Four sprung castors push up on the horizontal sheet shelves of a mobile robot, each with up to 790 N. Every shelf meets an upright bulkhead at a right angle, and the castor's axis stands 87 mm (rear) or 112 mm (front) from the bulkhead's face. Design the brace that keeps this corner from closing. It bears on the shelf's top and the bulkhead's face, both 3 mm sheet and reachable from the open side. Beside the rear castors' screw heads a strip 29 mm wide is free, up to the shelf's outer edge. Two corners are left-handed and two right-handed; 2,400 braces are needed a year.

A triangular web in the plane of the load is much stiffer than a thicker shelf. I cut it from 3 mm aluminium 5052-H32 by laser and fold a 27 mm flange along each leg, which fits the 29 mm strip.

Both legs are 92 mm long, so at the rear the brace reaches past the castor's axis. Each flange has two 4.9 mm rivet holes, 26 and 76 mm from the corner. The load presses the flanges' far ends onto both sheets, and the rivets keep them from sliding.

The two legs are identical. Turned over, with its legs exchanged, the same piece fits the other hand, so one drawing serves all four corners. The long edge is cut straight between the tips, where more sheet would add little. It is in compression: at the front 790 N x 112 mm = 88 N m, which is 1.3 kN if the web's outer 20 mm carry it all, 67 mm from the corner. Even as a free strip 125 mm long, these would buckle only at 2 kN. The part is powder-coated, with the rivet holes masked.

The part in FreeCAD (millimetres):

```python
"""Castor gusset."""

import math
import FreeCAD as App
import Part
from FreeCAD import Vector

SHEET, BEND, FLANGE, RIVET_EDGE, SET_BACK = 3.04, 4, 27, 17, 9  # a web ends SET_BACK short of a fold's outer corner
RIVET_HOLE = 4.9
GUSSET_L = 92
GUSSET_RIVET_AT = (26, 76)
X, Y, Z = Vector(1, 0, 0), Vector(0, 1, 0), Vector(0, 0, 1)


def flange(start, end, high=FLANGE, t=SHEET, r=BEND, neck=6, corner=4):
    """A fold whose outer corner runs along x from start to end: the sheet comes along -y and turns up."""
    bend = r + t
    back = bend + neck

    def point(y, z):
        return Vector(start, y, z)

    def bend_arc(radius):
        middle = bend - radius * math.sqrt(0.5)
        return Part.Arc(point(bend, bend - radius), point(middle, middle), point(bend - radius, bend)).toShape()

    section = Part.Wire([
        Part.makeLine(point(back, 0), point(bend, 0)),
        bend_arc(bend),
        Part.makeLine(point(0, bend), point(0, high)),
        Part.makeLine(point(0, high), point(t, high)),
        Part.makeLine(point(t, high), point(t, bend)),
        bend_arc(r),
        Part.makeLine(point(bend, t), point(back, t)),
        Part.makeLine(point(back, t), point(back, 0)),
    ])
    fold = Part.Face(section).extrude(X * (end - start))
    tips = [e for e in fold.Edges if abs(e.CenterOfMass.z - high) < 1e-3 and abs(e.Length - t) < 1e-3]
    return fold.makeFillet(corner, tips)


near, start = SET_BACK, SET_BACK + 4

# Web
outline = [(near, near), (GUSSET_L, near), (GUSSET_L, near + 8), (near + 8, GUSSET_L), (near, GUSSET_L)]
web = Part.Face(Part.makePolygon([Vector(x, y, 0) for x, y in outline + outline[:1]])).extrude(Z * SHEET)
for radius, corners in ((4, outline[2:4]), (2, outline[:1])):
    edges = [e for e in web.Edges if e.BoundBox.ZLength > SHEET / 2
             and any(math.hypot(e.CenterOfMass.x - x, e.CenterOfMass.y - y) < 1e-3 for x, y in corners)]
    web = web.makeFillet(radius, edges)

# Flanges with their rivet holes, alike about the diagonal
side = flange(start, GUSSET_L)
side = side.cut([Part.makeCylinder(RIVET_HOLE / 2, 14, Vector(u, SHEET - 7, RIVET_EDGE), Y) for u in GUSSET_RIVET_AT])
other_side = side.mirror(Vector(0, 0, 0), Vector(1, -1, 0))

result = web.multiFuse([side, other_side]).removeSplitter()
Part.show(result)
```
